Between a buoy's battery pack and the electronics above it we need a plate that presses the pack down when the electronics are lowered into the tube.

Take the tube's axis as datum, with the wall conduit at 0 degrees on +x. The bore is 142 mm, and 140.5 mm at the mouth. The conduit is 8 mm square, with its inner face at radius 62.9 mm. Below lies a round sponge, 84 mm across and centred. Above, the foot of a sheet-metal chassis lies on the plate, flat only from y = -22 to -45 mm, with M6 bolts at x = ±36, y = -33 mm.

A pair of 1.8 mm supply cores must get past near the wall, at about 80 degrees. They are threaded in after the plate is bolted on.

The sponge pushes up with about 0.2 kN at rest and 0.5 kN in a mooring snatch. Dry inside; 20 a year.

The sponge pushes in the middle, but the chassis holds the plate only on one side, so it works as a cantilever. In a snatch, 0.5 kN × 22 mm gives 11 N m at the edge of the foot. Across 132 mm of width, a 6 mm plate sees 14 MPa, about a fifth of what acetal stands. Acetal also slides easily down the bore and can't short a chafed lead. It is laser-cut from sheet.

At 139 mm the disc passes the tube's mouth with 0.75 mm a side and centres the lower end of the chassis. A keyway 9.4 mm wide runs on the conduit with 0.7 mm of play at each flat face, so the electronics can't turn on their way down. The keyway's 2 mm inner rounds leave the conduit's square corners only 0.16 mm when the disc is centred; if they touch, the disc has 1.5 mm of room in the bore to back away.

For the supply cores I cut a 20 mm round centred at radius 63 mm. It breaks through the rim, so they slip in from the side with no plug to thread through.

Two 6.6 mm holes take the foot's bolts. Their washers just clear the sponge.

The model, in CadQuery:

```python
"""Divider. Presses flat on the sponge; the pack's lead slips past it in the rim's notch."""

import math
import cadquery as cq

M6_CLEAR = 6.6
TUBE_ID = 142
PACK_D = 139
DIVIDER_T = 6
LEAD_R = 63
LEAD_NOTCH_D = 20
DIVIDER_NOTCH_TURN = 80
CONDUIT_W = 8
KEY_PLAY = 0.7
KEY_ROUND = 2
CHASSIS_T = 3
HANGER_Y = 18
FOOT_X = 36
CONDUIT_R = math.sqrt((TUBE_ID / 2) ** 2 - (CONDUIT_W / 2) ** 2) - CONDUIT_W / 2


def polar(r, turn):
    return r * math.cos(math.radians(turn)), r * math.sin(math.radians(turn))


def pack_disc(d, t, *holes):
    """A disc with its keyway on +x for the conduit; each kind of hole is given by its places and its size."""
    keyway = (
        cq.Workplane("XY")
        .box(2 * (CONDUIT_W + KEY_PLAY), CONDUIT_W + 2 * KEY_PLAY, t, centered=(True, True, False))
        .edges("|Z")
        .fillet(KEY_ROUND)
        .translate((CONDUIT_R + CONDUIT_W / 2, 0, 0))
    )
    disc = cq.Workplane("XY").circle(d / 2).extrude(t).cut(keyway)
    for places, size in holes:
        disc = disc.cut(cq.Workplane("XY").pushPoints(places).circle(size / 2).extrude(t))
    return disc


FEET = [(way * FOOT_X, -2 * HANGER_Y + CHASSIS_T) for way in (-1, 1)]


def lead_notch(turn):
    return [polar(LEAD_R, turn)], LEAD_NOTCH_D


result = pack_disc(PACK_D, DIVIDER_T, lead_notch(DIVIDER_NOTCH_TURN), (FEET, M6_CLEAR))
```
